Two laser scanners look out of a serving robot's base, one in front and one behind, and a technician must be able to drop each out downward. Each scanner weighs 110 g, has a 56 mm square base with four M3 threads, 7 mm deep, on a 43 mm square, and stands level with the underside of a 4 mm chassis plate. That plate has an opening 108 mm wide round the scanner, with an M4 thread 62 mm to each side of the scanner's centre and 14 mm nearer the robot's axis, which is 222 mm away; the outer skin's inside is at a radius of 257.5 mm. The floor below is mopped. Yearly need: 240.

The scanner is light, so a flat 2 mm sheet of 5052 aluminium is enough, laser cut and screwed up against the chassis plate from below.

It measures 60 × 140 mm. That leaves 16 mm of overlap beyond the opening on each side, with the M4 holes 8 mm from both the opening and the plate's end. The outer corners are cut to a 254 mm radius about the robot's axis, which keeps them 3.5 mm inside the skin.

Four 3.4 mm holes take the scanner. An M3 × 8 screw then reaches 6 mm into its 7 mm threads. The scanner can be fixed to its plate on the bench and the two go in together on two screws. The plate is tumbled, since hands hold it, and powder coated against mop water.

The part in CadQuery (millimetres):

```python
"""Lidar plate."""

import cadquery as cq

SHEET = 2  # aluminium
PLATE_R = 255
LIDAR_X = 222
LIDAR_HOLES = 43
LIDAR_PLATE = (60, 140)
LIDAR_PLATE_SCREW = (-14, 62)
CLEAR = {3: 3.4, 4: 4.5, 5: 5.5, 6: 6.6}
SIDES = (-1, 1)  # right, left


def both(points):
    """Each point on the right and on the left."""
    return [(x, side * y) for side in SIDES for x, y in points]


outline = cq.Workplane("XY").center(-LIDAR_X, 0).circle(PLATE_R - 1).extrude(SHEET)

plate = (
    cq.Workplane("XY")
    .rect(*LIDAR_PLATE)
    .extrude(SHEET)
    .edges("|Z")
    .fillet(6)
    .intersect(outline)
    .faces(">Z")
    .workplane(origin=(0, 0, 0))
    .rarray(LIDAR_HOLES, LIDAR_HOLES, 2, 2)
    .hole(CLEAR[3])
    .pushPoints(both([LIDAR_PLATE_SCREW]))
    .hole(CLEAR[4])
)

result = plate
```
